- Carries one side of a circuit board above the open hull of a small tank. The same piece must serve left and right.
- Datum: the vehicle's middle plane (x), the piece's mid-length (y), the top of the hull's ledge (z).
- Ledge: reaches out to x = 14 and is 1.1 thick. Pegs 1.5 across and 1.5 high stand at x = 12.1, y = ±9. Notches 1.9 wide, open to below, lie at x = 13.1, y = ±6.
- Board: underside at z = 4.8, with 2.2 mm holes at x = 15.1, y = ±12.5.
- A battery hangs under the board out to x = 10.
- Solder points at x = 11.43 reach down to z = 3.4.
- The gearbox in the hull reaches out to x = 9.9 beside the piece, and must lift out past it once the board is off.
- Load: up to 19 N down at a board hole, when a module is pushed in.
- Indoors, up to 35 °C.
- 4,000 a year.

This is a flat rail with everything standing up from it, so it prints in PLA without support and needs no mould. If the battery's thickness changes, the height can follow.

The rail is 2 mm thick and starts at x = 10.3 mm, 0.3 mm clear of the battery. Two posts, 4.2 mm square, rise to 4.8 mm under the board's holes. Both ends are alike about the middle, apart from the peg holes, so one piece turned round serves the other side.

Screws of 1.7 mm cut their own thread in 1.3 mm pilots. A 2 mm rail is too thin for those from below, so bosses there rise to 3.4 mm. A 4.5 mm screw through the 1.1 mm ledge then reaches 3.4 mm into the piece, two diameters. Its point takes 1.4 mm of that and the lead-in 0.3 mm, so only 1.7 mm, one diameter, holds at full thread; the bosses mostly house the point. That is enough: 19 N on a post, 1.1 mm outside the ledge's edge, pulls on a screw 0.9 mm inside it with 23 N at most, or 2.6 MPa of shear over 9 mm² of PLA. The bosses taper toward the top to stay clear of the solder points.

One peg has a 1.7 mm round hole and the other a slot 2 mm long, which takes up error in their spacing.

The model, in FreeCAD:

```python
"""Spacer. A rail beside the cell, with two posts for the driver board; the gearbox lifts out between the rails. Its underside lies on z = 0."""

import FreeCAD as App
import Part
from FreeCAD import Vector

SIDES = (-1, 1)  # the two ends, along y
PILOT = 1.3
LEAD_IN = 0.3
SPACER_HALF, SPACER_IN, SPACER_T, SPACER_H, SPACER_R = 17.2, 10.3, 2, 4.8, 1.5
LEDGE_BOSS_R, LEDGE_BOSS_H = 1.8, 3.4  # bosses that let the ledge screws reach two diameters deep, point included
POST = 4.2
POST_SPAN = 25
POST_X = SPACER_HALF - POST / 2
LEDGE_SCREW_X, LEDGE_SCREW_SPAN = 13.1, 12
PEG_X = 12.1
PEG_SPAN = 18
PEG_HOLE = 1.7
PEG_SLOT = 2


posts, screws = [(POST_X, end * POST_SPAN / 2) for end in SIDES], [(LEDGE_SCREW_X, end * LEDGE_SCREW_SPAN / 2) for end in SIDES]
half = (POST_SPAN + POST) / 2
width = SPACER_HALF - SPACER_IN

# a full-height block, cut down to the rail everywhere but at the posts
spacer = Part.makeBox(width, 2 * half, SPACER_H, Vector(SPACER_IN, -half, 0))
corners = [
    e for e in spacer.Edges
    if abs(e.CenterOfMass.x - SPACER_HALF) < 0.001 and abs(abs(e.CenterOfMass.y) - half) < 0.001
]
spacer = spacer.makeFillet(SPACER_R, corners)
above = SPACER_H - SPACER_T + 1
gap = POST_SPAN - POST
spacer = spacer.cut(Part.makeBox(width - POST + 1, 2 * half + 2, above, Vector(SPACER_IN - 1, -half - 1, SPACER_T)))
spacer = spacer.cut(Part.makeBox(width + 2, gap, above, Vector(SPACER_IN - 1, -gap / 2, SPACER_T)))
spacer = spacer.removeSplitter()

for x, y in screws:  # tapered to stay clear of the board's solder points
    spacer = spacer.fuse(Part.makeCone(LEDGE_BOSS_R, LEDGE_BOSS_R - 0.5, LEDGE_BOSS_H - SPACER_T, Vector(x, y, SPACER_T)))
spacer = spacer.removeSplitter()

for x, y in posts + screws:
    spacer = spacer.cut(Part.makeCylinder(PILOT / 2, SPACER_H, Vector(x, y, 0)))
for x, y in posts:  # lead-ins for the screws
    spacer = spacer.cut(Part.makeCone(PILOT / 2, PILOT / 2 + LEAD_IN, LEAD_IN, Vector(x, y, SPACER_H - LEAD_IN)))
for x, y in screws:
    spacer = spacer.cut(Part.makeCone(PILOT / 2 + LEAD_IN, PILOT / 2, LEAD_IN, Vector(x, y, 0)))

# a hole and a slot for the hull's pegs
spacer = spacer.cut(Part.makeCylinder(PEG_HOLE / 2, SPACER_T, Vector(PEG_X, -PEG_SPAN / 2, 0)))
r = PEG_HOLE / 2
low = PEG_SPAN / 2 - (PEG_SLOT - PEG_HOLE) / 2
high = PEG_SPAN / 2 + (PEG_SLOT - PEG_HOLE) / 2
slot = Part.Wire([
    Part.LineSegment(Vector(PEG_X + r, low, 0), Vector(PEG_X + r, high, 0)).toShape(),
    Part.Arc(Vector(PEG_X + r, high, 0), Vector(PEG_X, high + r, 0), Vector(PEG_X - r, high, 0)).toShape(),
    Part.LineSegment(Vector(PEG_X - r, high, 0), Vector(PEG_X - r, low, 0)).toShape(),
    Part.Arc(Vector(PEG_X - r, low, 0), Vector(PEG_X, low - r, 0), Vector(PEG_X + r, low, 0)).toShape(),
])
spacer = spacer.cut(Part.Face(slot).extrude(Vector(0, 0, SPACER_T)))

result = spacer
Part.show(result)
```
